- Outer wall of a narrow liquid-nitrogen jacket round the vapour sources of a vacuum chamber.
- Datum: the upright axis and the jacket's foot ring. A ring of 550 mm outside diameter closes the top, 269 mm up.
- The jacket's inner wall is 526 mm outside; 10 mm of nitrogen must fit between. The chamber is 596 mm inside.
- Tubes crossing it:
  - 70 mm, aimed up and inward at 42° from vertical, 99 mm up: 307.5°, 2.5°, 30°, 60°, 87.5°, 115°, 142.5°; one of 94 mm at 335°
  - 70 mm, radial and level, 228 mm up: 307.5°, 335°, 2.5°, 30°, 142.5°
  - two of 256 mm, level, 55 mm up, heading 211° and 239°, their axes passing 70 mm to either side of the upright axis, away from each other
- At most 2.5 bar absolute inside the jacket, vacuum outside; 77 K, baked empty at 200 °C.
- 8 a year.

Fifteen tubes cross this short wall, so what matters is the metal left between them.

It is rolled from 2 mm 316L sheet to 550 mm outside, level with the top ring, and seam welded. That leaves 273 − 263 = 10 mm for the nitrogen and 23 mm to the chamber.

The weakest place is at 335°. The slanted 94 mm tube needs an opening 141 mm tall, and a 70 mm opening lies above it, so 58 of the 269 mm remain. If the tubes carried nothing, the stress there would be 0.25 × 273 × 269 / (2 × 58) = 158 MPa, just under the 170 at which 316L yields. With 1.5 mm sheet it would be over 200.

The two 256 mm openings reach below the foot, so they are arches open at the bottom, with a strip about 16 mm wide at its narrowest between them. All openings have 0.3 mm of room for welding and are cut after rolling, so that they keep their shape.

The part in FreeCAD (millimetres):

```python
"""Shroud skirt."""

import FreeCAD as App
import Part
from FreeCAD import Vector

CF63_TUBE = 70
CF250_TUBE = 256
WALL_FIT = 0.3  # on diameter: each hole in a wall is bored to its own tube, as measured, with this much room
WAFER_Z = 1204
SOURCE_AZ = (307.5, 335, 2.5, 30, 60, 87.5, 115, 142.5)  # the places at the back mirror those in front
LARGE_SOURCE_AZ = (335,)
BACK_AZ = SOURCE_AZ[4:7]  # spare ports with no shutter port, for cells that bring their own rotary shutter
SOURCE_TILT, SOURCE_THROW, LARGE_SOURCE_THROW = 42, 569, 555  # from the vertical; wafer to seal face
SHUTTER_R, SHUTTER_Z = 426, 1028
GUN_AZ, GUN_SPREAD, GUN_R, GUN_Z, GUN_OFFSET = 225, 14, 469, 855, 70  # the electron-beam sources
SHROUD_OUT = 275
SHROUD_RING_T = 6
SHROUD_Z = 1075
SKIRT_Z = 800
SKIRT_T = 2
SKIRT_TOP = SHROUD_Z - SHROUD_RING_T
LARGE_SLEEVE_D = 94  # it leaves room to weld the shutter's sleeve over it


def radial(az, r, z, side=0, droop=0):
    turn = App.Placement(Vector(), App.Rotation(Vector(0, 0, 1), az))
    return turn * App.Placement(Vector(r, side, z), App.Rotation(Vector(0, 1, 0), 90 + droop))


def aimed(az, droop, throw):
    """A port that looks at the wafer's centre."""
    return radial(az, 0, WAFER_Z, droop=droop) * App.Placement(Vector(0, 0, throw), App.Rotation())


# Each port: tube diameter, frame, depth from the seal face to well inside the chamber's wall
SOURCE_PORTS = [(LARGE_SLEEVE_D, aimed(az, 90 - SOURCE_TILT, LARGE_SOURCE_THROW), 190) if az in LARGE_SOURCE_AZ
                else (CF63_TUBE, aimed(az, 90 - SOURCE_TILT, SOURCE_THROW), 180) for az in SOURCE_AZ]
SHUTTER_PORTS = [(CF63_TUBE, radial(az, SHUTTER_R, SHUTTER_Z), 140) for az in SOURCE_AZ if az not in BACK_AZ]
GUN_PORTS = [(CF250_TUBE, radial(GUN_AZ + s * GUN_SPREAD, GUN_R, GUN_Z, s * GUN_OFFSET), 400) for s in (-1, 1)]


def port_holes(ports, z, deeper=0):
    """Bores for these ports in a piece whose origin lies on the vessel's axis at height z."""
    drop = App.Placement(Vector(0, 0, -z), App.Rotation())
    holes = []
    for tube, frame, depth in ports:
        length = depth + deeper
        hole = Part.makeCylinder((tube + WALL_FIT) / 2, length, Vector(0, 0, -length))
        holes.append(hole.transformed((drop * frame).toMatrix()))
    return holes


radius = SHROUD_OUT
height = SKIRT_TOP - SKIRT_Z

skin = Part.makeCylinder(radius, height).cut(Part.makeCylinder(radius - SKIRT_T, height))
for hole in port_holes(SOURCE_PORTS + SHUTTER_PORTS, SKIRT_Z, 60) + port_holes(GUN_PORTS, SKIRT_Z):
    skin = skin.cut(hole)

result = skin
Part.show(result)
```
